The body of a subsea saw turns on a slewing bearing at the foot of its hanging frame. This plate closes the foot's back and carries the bearing's outer ring.

Datum: the bearing's axis, z up.
- Side plates, welded on: inner faces at ±245 mm.
- Foot floor: a 20 mm plate welded to the inside, with its underside at z -145. Top plate: underside at z 275.
- Outer ring: M16 threads on a 450 mm circle, every 15° from 7.5°; single ones may be left out. Screws enter from the face away from the bearing.
- Inner ring: 24 M16 screws on a 320 mm circle, with 24 mm heads, retightened through this plate. The ring turns with the body, through 107°, of which 95° lie to one side of level. Hoses pass too, within a 170 mm circle.
- A milled seat ring with four M6 threads on a 375 mm circle lies outside, on epoxy, and must be held while that sets.
- Worst lift: 57 kN down, 67 kNm of bending and 46 kNm of twist about the axis.
- Two a year.

The bearing needs a flat face, but the separate milled ring gives that. This plate can stay as rolled: 25 mm S355, laser-cut, with its screw holes drilled in a jig.

The bore is 360 mm. The inner ring's screw heads reach out to 344 mm, so a driver passes with 8 mm to spare, and the hoses go through the same opening. But the foot's floor crosses this opening, and with the body level it stands in front of four heads, two at z -127 and two at z -148. To retighten these, the body must first be turned by 90°, which brings them to z -97 or higher, clear of the floor.

The box of the foot ends at z -150, but the screw circle reaches z -225. A round lobe of 255 mm radius therefore hangs below the floor and leaves 21 mm of steel outside the holes. Two of the 24 positions would meet the floor plate and are left out. The other 22 carry at most about 4 x 67 / (22 x 0.45) = 27 kN each. The twist shears the epoxy with about 46 kNm / (0.08 m² x 0.21 m) = 2.7 MPa.

Four 6.6 mm holes take the M6 screws that hold the seat ring on its bed.

CAD program (build123d, mm):

```python
"""Foot back. Y is up here; Z = 0 is the face toward the bearing, and Z runs into the foot."""

from math import cos, radians, sin
from build123d import *

PLATE = 20
THICK = 25
CLEAR = {3: 3.4, 6: 6.6, 8: 9, 10: 11, 12: 13.5, 16: 17.5}
FRAME_WIDTH = 530
INSIDE = FRAME_WIDTH / 2 - PLATE
FOOT_BOTTOM = -150
FOOT_TOP = 300
FLOOR_Z = -145
FOOT_LOBE = 255
FOOT_BORE = 360
SLEW_RACE = 390
SLEW_CIRCLES = (320, 450)
SLEW_BOLTS = 24


def polar(radius, angle):
    return radius * cos(radians(angle)), radius * sin(radians(angle))


def circle(d, count, start=0):
    return [polar(d / 2, start + 360 * k / count) for k in range(count)]


def holes(d, spots):
    """Holes along Z through all."""
    with Locations(*spots):
        Hole(d / 2, depth=1000)


SLEW_INNER, SLEW_OUTER = (circle(d, SLEW_BOLTS, 180 / SLEW_BOLTS) for d in SLEW_CIRCLES)
SLEW_OUTER = [(x, z) for x, z in SLEW_OUTER if abs(z - FLOOR_Z - PLATE / 2) > PLATE]  # the foot's floor stands in the way of two
GEAR_SEAT_SCREWS = circle((FOOT_BORE + SLEW_RACE) / 2, 4)

with BuildPart() as back:
    with BuildSketch():
        Circle(FOOT_LOBE)
        Rectangle(2 * INSIDE, 4 * FOOT_LOBE, mode=Mode.INTERSECT)
        with Locations((0, FOOT_BOTTOM)):
            Rectangle(2 * INSIDE, FOOT_TOP - THICK - FOOT_BOTTOM, align=(Align.CENTER, Align.MIN))
    extrude(amount=THICK)
    holes(FOOT_BORE, [(0, 0)])
    holes(CLEAR[16], SLEW_OUTER)
    holes(CLEAR[6], GEAR_SEAT_SCREWS)

result = back.part
```
